- Carries a servomotor on a small gear housing and closes the housing's gear room.
- Datum (0, 0) on the housing's face. The driven wheel turns about (30, 0) in a 50 mm room; the motor's axis belongs at (-3.02, 0).
- Holding the 33.02 mm between the two shafts matters most: the gears have module 1.
- Housing: screw holes for M5 at x = -39 and 55, y = ±23. Two 4 mm dowels stand out at (-39, -10) and (47, 25.5).
- Motor: 60 mm square flange, 9 mm thick, 50 mm spigot, four M4 × 16 screws on a 70 mm circle, put in from the motor's side. Mass 1.7 kg, length 135 mm, peak torque 3.6 N m.
- It rides on a robot's elbow, in any position, among dust and spatter.
- 400 a year.

This is a flat part whose accuracy lies in three places: the motor's seat and the two dowel holes. I laser-cut the outline from 6061-T6 plate with a 46 mm rough hole, then mill the seat and the dowel holes in one set-up, so their spacing comes from the machine.

The first dowel enters a round hole, 4.02 mm. The second enters a slot that points at the first. It stops the plate from turning but doesn't fight over the distance between the pins.

The thickness follows from the motor screws. They reach 16 - 9 = 7 mm into the plate, so 8 mm takes all of the thread and no tip reaches the gears.

The outline is 108 by 62 mm. Beside the 50 mm seat that leaves 6 mm of metal, and it covers the wheel's room. The four M5 holes go straight through, so the same screws can clamp plate and housing together.

The model, in FreeCAD:

```python
"""J4 motor plate."""

import math
import FreeCAD as App
import Part
from FreeCAD import Vector

PILOT = 0.04  # play of a spigot, off the shaft
SLIDING = 0.02
SLOT_TRAVEL = 1  # between the centres of a locating slot's ends
LEAD_IN = 0.5
CLEARANCE = {3: 3.4, 4: 4.5, 5: 5.5, 6: 6.6, 8: 9, 10: 11, 16: 18}
Z = Vector(0, 0, 1)


def pitch_r(module, teeth):
    return module * teeth / 2


def polar(r, degrees):
    return r * math.cos(math.radians(degrees)), r * math.sin(math.radians(degrees))


def angle_to(start, end):
    return math.degrees(math.atan2(end[1] - start[1], end[0] - start[0]))


def bolt_circle(d, count, first=0):
    return [polar(d / 2, first + 360 * k / count) for k in range(count)]


def grid(xs, ys):
    return [(x, y) for x in xs for y in ys]


J4_HYPOID_OFFSET = 30
J4_PINION_TEETH = 22
J4_GEAR_TEETH = 44
J4_MOTOR_AT = (J4_HYPOID_OFFSET - pitch_r(1, J4_PINION_TEETH) - pitch_r(1, J4_GEAR_TEETH) - PILOT / 2, 0)  # the spigot's play can only open the mesh
J4_PLATE_T = 8
J4_CASE_SCREWS = grid([-39, 55], [-23, 23])
J4_CASE_DOWELS = [(-39, -10), (47, 25.5)]  # set the spur pair's centres: reamed in one set-up with the bearing's seat; the plate's hole and slot are cut in one with the motor's
J4_MOTOR_SCREWS = [(J4_MOTOR_AT[0] + u, v) for u, v in bolt_circle(70, 4, 45)]

FLOOR = -0.5  # the cuts run out below the plate


def seat(d, at):
    """A finished bore through the plate, with a lead-in at the top."""
    r = d / 2
    profile = Part.makePolygon([
        Vector(0, 0, FLOOR),
        Vector(r, 0, FLOOR),
        Vector(r, 0, J4_PLATE_T - LEAD_IN),
        Vector(r + LEAD_IN, 0, J4_PLATE_T),
        Vector(0, 0, J4_PLATE_T),
        Vector(0, 0, FLOOR),
    ])
    return Part.Face(profile).revolve(Vector(0, 0, 0), Z, 360).translated(Vector(*at, 0))


def holes(d, points):
    """Round holes through the plate."""
    return [Part.makeCylinder(d / 2, J4_PLATE_T - 2 * FLOOR, Vector(x, y, FLOOR)) for x, y in points]


def slot(width, at, angle):
    """A finished seat that holds a pin across its width, and lets it lie anywhere along the angle."""
    r, u = width / 2, SLOT_TRAVEL / 2
    wire = Part.Wire([
        Part.LineSegment(Vector(-u, -r, 0), Vector(u, -r, 0)).toShape(),
        Part.Arc(Vector(u, -r, 0), Vector(u + r, 0, 0), Vector(u, r, 0)).toShape(),
        Part.LineSegment(Vector(u, r, 0), Vector(-u, r, 0)).toShape(),
        Part.Arc(Vector(-u, r, 0), Vector(-u - r, 0, 0), Vector(-u, -r, 0)).toShape(),
    ])
    solid = Part.Face(wire).extrude(Z * (J4_PLATE_T - 2 * FLOOR))
    solid.Placement = App.Placement(Vector(*at, FLOOR), App.Rotation(Z, angle))
    return solid


plate = Part.makeBox(108, 62, J4_PLATE_T, Vector(-46, -31, 0))
plate = plate.makeFillet(6, [e for e in plate.Edges if e.BoundBox.ZLength > J4_PLATE_T / 2])

cuts = [seat(50, J4_MOTOR_AT)]  # seat for the 50 mm spigot of a 60 mm servo flange
cuts += holes(CLEARANCE[5], J4_CASE_SCREWS)  # screw holes
cuts += holes(4 + SLIDING, J4_CASE_DOWELS[:1])  # dowel hole
cuts.append(slot(4 + SLIDING, J4_CASE_DOWELS[1], angle_to(*J4_CASE_DOWELS)))  # dowel slot
cuts += holes(4, J4_MOTOR_SCREWS)  # motor threads

result = plate.cut(cuts)
Part.show(result)
```
